- Adapts a guided air cylinder to a machine frame with another hole pattern.
- Datum: middle of the rear edge of the top face; x forward, y across, z up.
- Cylinder on top: 118 x 67 mm, from x −4 to 114. Its M4 screws come down at x 52 and 92, y ±11.5, and reach z −8.
- Centring sleeves, Ø9, stand 2 mm into the plate at x 52, y 11.5 and x 92, y −11.5.
- Frame below: M6 screws from underneath at x 16 and 72, y ±23.
- A 3 mm dowel sits 6 mm deep in the front end, at y −12.5, z −6.
- Moving tooling comes back to x 121.
- Loads: 60 N at x 256, in any direction across the stroke; end-stop blows of 750 N along x, 17 mm above the top face.
- 3,000 a year.

Nothing here needs more than a flat bar with holes, so the plate is sawn from extruded 6063-T6, faced at the ends, drilled, tapped and anodised. At 112 x 65 mm it stays inside the cylinder's outline.

The thickness of 12 mm comes from the threads. The M6 gets two diameters of thread in aluminium, and the M4 screws engage over 8 mm, or 5.9 mm where a sleeve's seat takes the top of the thread. The load is small beside that: with the front M6 pair as pivot, the rear pair carries (60 x 184 + 750 x 29) / 56 = 586 N.

All threads go right through, which avoids blind tapping. Two 9 mm seats, 2.1 mm deep, take the sleeves at opposite corners of the pattern, as far apart as it allows. The dowel hole in the front end is 2.97 mm, a press fit. A shallow channel, 12 mm wide and 0.5 mm deep, runs along the middle of the top face.

The part in CadQuery (millimetres):

```python
"""Mounting plate. The face that meets the body lies on z = 0 and looks up; x runs along the stroke from the plate's rear end."""

import math
import cadquery as cq

BREAK = 0.3  # usual edge chamfer
POINT = 118  # drill point
BODY_L = 118
SLOT_R = 0.4
FIX_Y, FIX_Z = (BODY_L - 62, BODY_L - 22), 11.5
SLEEVE_D = 9
SLEEVE_SEAT = 2.1
PLATE_L, PLATE_W, PLATE_T, PLATE_R, PLATE_Y = 112, 65, 12, 0.5, 4
PLATE_THREAD = 4
CHANNEL_W, CHANNEL_DEEP = 12, 0.5
MOUNT_Y, MOUNT_Z, MOUNT_THREAD = (20, 76), 23, 6  # to the machine
DOWEL_D = 3
DOWEL_IN = 6
DOWEL_Z = 12.5
DOWEL_PRESS = 0.03
DOWEL_DRILL, DOWEL_ROOM = 2.8, 2
SLEEVES = [(FIX_Y[0], -FIX_Z), (FIX_Y[1], FIX_Z)]


def dowel_hole(d, depth):
    """A flat-bottomed bore with its lead-in, and the pointed drill hole beyond it."""
    drill_r = DOWEL_DRILL / 2
    drill_depth = depth + DOWEL_ROOM
    point = drill_r / math.tan(math.radians(POINT / 2))
    return (
        cq.Workplane("XY", origin=(PLATE_L, -DOWEL_Z, -PLATE_T / 2))
        .polyline(
            [
                (0, 0),
                (0, d / 2 + BREAK),
                (-BREAK, d / 2),
                (-depth, d / 2),
                (-depth, drill_r),
                (-drill_depth, drill_r),
                (-drill_depth - point, 0),
            ]
        )
        .close()
        .revolve(360, (0, 0), (1, 0))
    )


channel = (
    cq.Workplane("XY")
    .box(PLATE_L, CHANNEL_W, 2 * CHANNEL_DEEP, centered=(False, True, True))
    .edges("|X")
    .fillet(SLOT_R)
)

plate = (
    cq.Workplane("XY", origin=(0, 0, -PLATE_T))
    .box(PLATE_L, PLATE_W, PLATE_T, centered=(False, True, False))
    .edges("|X")
    .fillet(PLATE_R)
    .cut(channel)
)

# sleeve seats
plate = (
    plate.copyWorkplane(cq.Workplane("XY"))
    .pushPoints([(y - PLATE_Y, -z) for y, z in SLEEVES])
    .circle(SLEEVE_D / 2)
    .cutBlind(-SLEEVE_SEAT)
    .faces(">Z")
    .edges("%CIRCLE")
    .chamfer(BREAK)
)

# threaded holes
plate = (
    plate.copyWorkplane(cq.Workplane("XY"))
    .pushPoints([(y - PLATE_Y, side * FIX_Z) for y in FIX_Y for side in (-1, 1)])
    .cskHole(PLATE_THREAD, PLATE_THREAD + 2 * 0.1, 90)
)
plate = (
    plate.copyWorkplane(cq.Workplane("XY"))
    .pushPoints([(y - PLATE_Y, side * MOUNT_Z) for y in MOUNT_Y for side in (-1, 1)])
    .cskHole(MOUNT_THREAD, MOUNT_THREAD + 2 * 0.1, 90)
)

result = plate.cut(dowel_hole(DOWEL_D - DOWEL_PRESS, DOWEL_IN))
```
